- Floor of a cargo case that stands on the ground and is then lifted by its sides.
- Datum: middle of the floor; x along the case.
- Frame: aluminium angles, 1,340 × 580 mm outside and 2 mm thick. Their level legs support the floor's edge over 23 mm.
- Side panels, 4 mm thick, stand on the floor's edges.
- Six lashing rings at x −560, 0 and 560, y ±245. Each has two M6 screws 50 mm apart along x, into tee nuts from below: barrel 7.5 mm and 8 mm long, flange 19 mm and 1.5 mm thick.
- Load: 135 kg at 3 g, about 4 kN, spread over the floor.
- Wet ground, dragged goods; 40 a year.

The floor spans 530 mm between the long angles and carries 4 kN. I use 9 mm plywood, cut by laser and painted. It is light, takes knocks and holds tee nuts.

With the load spread over the full length, the bending moment is 3,970 N × 0.53 m / 8 = 263 N·m, which gives 15 MPa. A load that stands on only half the length doubles that, so short, heavy goods need a board under them.

The room between the angles' upright legs is 1,336 × 576 mm. A sheet of just that size has no play for paint, damp or a welded frame that is a little tight, and won't drop in. So I cut it to 1,333 × 573 mm: that gives 1.5 mm of play on each side, and the level legs still carry its edge over 21.5 mm. The side panels then stand on it with 2.5 mm of their 4 mm, so it must be centred as it is fixed: pushed to one side, it leaves the panel opposite only 1 mm. Twelve 7.5 mm holes take the tee nuts. Nine millimetres is also just more than the nut's 8 mm barrel, so no barrel stands proud.

The nuts' flanges hang 1.5 mm below the floor, inside the angles' legs, which are 2 mm thick. So on flat ground the case stands on its frame and not on the nuts, though a full load may sag the middle of the floor to the ground.

The part in CadQuery (millimetres):

```python
"""Case floor."""

import cadquery as cq

SIDES = (-1, 1)
CASE_L = 1340
CASE_W = 580
CASE_FLOOR = 9
EDGING = (25, 2)
FLOOR_PLAY = 1.5  # on each side, so that the sheet drops in between the angles' upright legs
LASH_X = (-560, 0, 560)
LASH_Y = 245
LASH_SCREWS = 25
TEE_NUT = (7.5, 8, 19, 1.5)

INSIDE_L, INSIDE_W = CASE_L - 2 * EDGING[1], CASE_W - 2 * EDGING[1]
LASH_HOLES = [(x + t * LASH_SCREWS, s * LASH_Y) for x in LASH_X for s in SIDES for t in SIDES]
length = INSIDE_L - 2 * FLOOR_PLAY
width = INSIDE_W - 2 * FLOOR_PLAY
thickness = CASE_FLOOR

result = (
    cq.Workplane("XY")
    .rect(length, width)
    .pushPoints(LASH_HOLES)
    .circle(TEE_NUT[0] / 2)
    .extrude(thickness)
)
```
